A welding robot carries its wire reel on the turret, which turns at up to 195°/s. A support is needed from the turret's side to the reel.

Datum: reel axis at the support's outer face. X forward, Z up.
- Turret pad: 100 mm inboard of that face, four M8 threads at X ±32, Z −328 and −358.
- Reel spindle: three M6 threads on a 56 circle at 67°, 187° and 307° from forward, screwed from behind.
- Wire outlet bracket: lies on the inboard face, two M6 screws from behind, at (−32.7, −129.2) and (−12.0, −146.6).
- The reel's back is about 318 mm across and lies against the face.
- Load: 18 kg with a full reel, centred 67 mm outboard, about 300 mm from the turret's axis.
- Operators change spools by hand and lean on it.
- Quantity: 800 a year.

One cranked strip of plate does this with two bends and no weld. It is 8 mm S355, 96 mm wide, laser-cut and bent on the brake.

The lower flat bolts to the pad, a sloping part steps out 92 mm, and the upper flat carries the reel. With the plate's own thickness that makes the 100 mm. The upper bend lies 178 mm below the reel's axis, so the reel's 159 mm radius rests on flat plate. Both bends have a 12 mm inside radius.

The weakest section runs through the upper M8 holes. The reel's weight gives 18 × 9.81 × 0.163 = 29 N m there. Turning adds 18 × 3.4² × 0.3 = 62 N at 328 mm, or 20 N m. Over 78 mm of net width that is about 60 MPa, which leaves plenty for people leaning on it.

Eight millimetres also let the outlet bracket's M6 threads be cut straight into the plate.

CAD program (CadQuery, mm):

```python
"""Reel post, drawn where it stands on the robot: X forward, Z up, origin on the turret's axis at floor level.

The brief's datum, the reel's axis at the outer face, lies at (-95, 214, 590).
"""

import math
import cadquery as cq

CLEARANCE = {3: 3.4, 4: 4.5, 5: 5.5, 6: 6.6, 8: 9, 10: 11, 12: 13.5, 16: 18}


def polar(radius, angle, at=(0, 0)):
    return at[0] + radius * math.cos(math.radians(angle)), at[1] + radius * math.sin(math.radians(angle))


def circle_of(count, pitch_circle, first=0, at=(0, 0)):
    return [polar(pitch_circle / 2, first + 360 * k / count, at) for k in range(count)]


def grid(us, vs):
    return [(u, v) for u in us for v in vs]


WELL_LEFT = 114
REEL_AT, REEL_OUTLET_LEAN = (-95, 590), 50
OUTLET_OFFSET, OUTLET_SKEW = 120, 47  # the wire leaves on the tangent of a half-full coil, and crosses the cover's wall at this angle
POST_BOLTS = grid((REEL_AT[0] - 32, REEL_AT[0] + 32), (232, 262))

REEL_FACE = 214
THICKNESS, BEND_RADIUS, WIDTH = 8, 12, 96
BOTTOM, LOWER_BEND, UPPER_BEND, TOP = 218, 310, 412, 640
SPINDLE_SCREWS = circle_of(3, 56, 90 + REEL_OUTLET_LEAN + OUTLET_SKEW, REEL_AT)
OUTLET_TAPS = [polar(v, REEL_OUTLET_LEAN - 90, polar(-OUTLET_OFFSET, REEL_OUTLET_LEAN, REEL_AT)) for v in (58, 85)]

# The bends' corners lie above and below the corners of the strip's middle line
bend = math.atan2(REEL_FACE - THICKNESS - WELL_LEFT, UPPER_BEND - LOWER_BEND)
shift = THICKNESS / 2 * math.tan(bend / 2)
inner = [(WELL_LEFT + THICKNESS, LOWER_BEND - shift), (REEL_FACE - THICKNESS, UPPER_BEND + shift)]
outer = [(WELL_LEFT, LOWER_BEND + shift), (REEL_FACE, UPPER_BEND - shift)]


def bend_edges(corners):
    first, second = [cq.selectors.NearestToPointSelector((REEL_AT[0], y, z)) for y, z in corners]
    return first + second


post = (
    cq.Workplane("YZ", origin=(REEL_AT[0] - WIDTH / 2, 0, 0))
    .polyline([
        (WELL_LEFT, BOTTOM),
        (WELL_LEFT + THICKNESS, BOTTOM),
        inner[0],
        outer[1],
        (REEL_FACE, TOP),
        (REEL_FACE - THICKNESS, TOP),
        inner[1],
        outer[0],
    ])
    .close()
    .extrude(WIDTH)
    .edges(bend_edges(inner)).fillet(BEND_RADIUS)
    .edges(bend_edges(outer)).fillet(BEND_RADIUS + THICKNESS)
)

result = (
    post.copyWorkplane(cq.Workplane("XZ"))
    .pushPoints(POST_BOLTS).hole(CLEARANCE[8])
    .pushPoints(SPINDLE_SCREWS).hole(CLEARANCE[6])
    .pushPoints(OUTLET_TAPS).hole(6)
)
```
